Design the cover over the rescue parachute in the crown of a drone's body. When the canister fires from below, the cover must leave at once and whole; until then it keeps out rain and lies flush in the airflow.

The opening is 185 mm long. Measured across at its lower edges, it narrows from about 380 mm in front to 340 mm at the rear, and the crown arches about 112 mm above those edges. The skin around it is 2 mm thick, and the opening's inside corners have an 11 mm radius. Two frames support you, both 0.15 mm under the skin's inner face. From the opening's front edge, the first shows from 0 to 3 mm and the second from 177 to 183 mm. The first has an open notch 30 mm wide at the crown, through which the parachute's wire rope runs forward. Behind the first frame a level plywood deck runs aft, its top 1 mm below the opening's lower edges. The canister's top stays some 80 mm below the crown. Twelve a year, painted white, for use from -10 to 35 °C.

The lid continues a doubly curved crown, so I form it from ABS sheet over a plug and trim it on the router. At twelve a year a plug is tool enough. A wall of 2 mm, the same as the skin around it, brings the outside flush when the lid lies on the frames.

It has no screw holes, lips or hooks. Nothing can hold one corner back when the canister pushes, and a soft bead on the frames peels easily.

A 1.5 mm gap runs along each side. The opening's corners are round, so the lid's corners are rounded to a 9.5 mm radius in side view, which keeps the gap at 1.5 mm all round. Square ones would foul the 11 mm radius by 2.4 mm. Corners cut off straight in plan, starting 14 mm in from each side, would clear it but take off too much: they would leave a hole about 10 mm wide at each corner, and rain would get in. The rear edge covers the whole 6 mm of its frame. The front edge gets only 1.5 mm of land, and none over the notch, where the bead must fill the gap itself. The lower edges get none; they hang 2.5 mm above the deck, and need a soft bead of that height on it. At the front corners the rounding lifts the edge to 7 mm above the deck before it reaches the frame, and the bead must rise with it. These are the weak places for sealing and need care in fitting.

The part in CadQuery (millimetres):

```python
"""Parachute lid, drawn in its place on the drone: x to the left, y aft, z up. The opening's front edge is at y = 1915, its lower edges at z = 1145."""

import math
import cadquery as cq

POD = [(15, 262, 262, 0, 262), (130, 432, 152, 116, 330), (512, 692, 115, 233, 455), (700, 821, 112, 270, 507), (950, 985, 128, 307, 570),
       (1400, 1191, 183, 329, 677), (1735, 1256, 223, 301, 774), (2020, 1258, 254, 246, 876), (2180, 1252, 350, 202, 942), (2340, 1245, 620, 146, 1012), (2480, 1240, 900, 86, 1077)]
POD_FULLNESS = 2.1
POD_WALL = 2
NOSE_Y = POD[0][0]
ROUTER_R = 11  # inside corners of routed openings
PANEL_GAP = 3
LID_FRONT, LID_REAR, LID_FOOT = 1915, 2100, 1145


def sin(a):
    return math.sin(math.radians(a))


def cos(a):
    return math.cos(math.radians(a))


def spaced(a, b, n):
    return [a + (b - a) * k / (n - 1) for k in range(n)]


def fair(xs, ys):
    """The curve that a batten takes through the points, as a function of x."""
    h = [b - a for a, b in zip(xs, xs[1:])]
    bend = [0.0] * len(xs)
    for _ in range(40):
        for k in range(1, len(h)):
            kink = (ys[k + 1] - ys[k]) / h[k] - (ys[k] - ys[k - 1]) / h[k - 1]
            bend[k] = (6 * kink - h[k - 1] * bend[k - 1] - h[k] * bend[k + 1]) / (2 * (h[k - 1] + h[k]))

    def at(x):
        k = min(max(sum(a <= x for a in xs) - 1, 0), len(h) - 1)
        t = (x - xs[k]) / h[k]
        return ys[k] * (1 - t) + ys[k + 1] * t + h[k] ** 2 / 6 * (bend[k] * ((1 - t) ** 3 - 1 + t) + bend[k + 1] * (t ** 3 - t))
    return at


def lifted(surface, s, t, height):
    """The point that lies height outside surface(s, t)."""
    along, across = ([b - a for a, b in zip(surface(s - i, t - j), surface(s + i, t + j))] for i, j in ((1e-3, 0), (0, 1e-3)))
    normal = [along[k - 2] * across[k - 1] - along[k - 1] * across[k - 2] for k in range(3)]
    return tuple(p + n * height / math.hypot(*normal) for p, n in zip(surface(s, t), normal))


def lifted_at(surface, y, t, height):
    """The point at y on the surface that lies height outside the given one."""
    s = y
    for _ in range(6):
        s += y - lifted(surface, s, t, height)[1]
    x, _, z = lifted(surface, s, t, height)
    return cq.Vector(x, y, z)


def lofted_body(surface, stations, turns, floor, height=0.0):
    """The body between a level floor and one smooth face through a section at each station."""
    sections = []
    for y in stations:
        points = [lifted_at(surface, y, t, height) for t in turns]
        first, last = points[0], points[-1]
        roof = cq.Edge.makeSpline(points, parameters=list(range(len(turns))))
        sides = cq.Wire.makePolygon([last, cq.Vector(last.x, y, floor), cq.Vector(first.x, y, floor), first])
        sections.append(cq.Wire.assembleEdges([roof, *sides.Edges()]))
    return cq.Workplane(obj=cq.Solid.makeLoft(sections))


def along_pod(y):
    """A length that opens the stations out toward the round nose."""
    return math.sqrt(max(y - NOSE_Y, 0) * (y - NOSE_Y + 900))


POD_LINES = [fair([along_pod(row[0]) for row in POD], [row[k] for row in POD]) for k in range(1, 5)]


def pod_row(y):
    return [line(along_pod(y)) for line in POD_LINES]


def oval(half, above, below, turn, fullness):
    reach = (abs(cos(turn)) ** fullness + abs(sin(turn)) ** fullness) ** (-1 / fullness)
    return half * reach * cos(turn), (above if sin(turn) > 0 else below) * reach * sin(turn)


def pod_surface(y, turn):
    """The pod's outside; the turn is -90 at the keel, 0 on the left side and 90 at the crown."""
    crown, keel, half, mid = pod_row(y)
    x, z = oval(half, crown - mid, mid - keel, turn, POD_FULLNESS)
    return x, y, mid + z


LID_TURNS, LID_STATIONS, LID_CORNER = spaced(36, 144, 25), spaced(LID_FRONT - 20, LID_REAR + 20, 8), ROUTER_R - PANEL_GAP / 2


def lid_block():
    """Side view of the parachute's lid, whose round corners keep an even gap to those of its opening; its top lies clear above the crown"""
    return (
        cq.Workplane("YZ", origin=(0, (LID_FRONT + LID_REAR) / 2, LID_FOOT + PANEL_GAP / 2 + 100))
        .rect(LID_REAR - LID_FRONT - PANEL_GAP, 200)
        .extrude(200, both=True)
        .edges("|X")
        .fillet(LID_CORNER)
    )


lid = (
    lid_block()
    .intersect(lofted_body(pod_surface, LID_STATIONS, LID_TURNS, LID_FOOT - 200))
    .cut(lofted_body(pod_surface, LID_STATIONS, LID_TURNS, LID_FOOT - 200, -POD_WALL))
)

result = lid
```
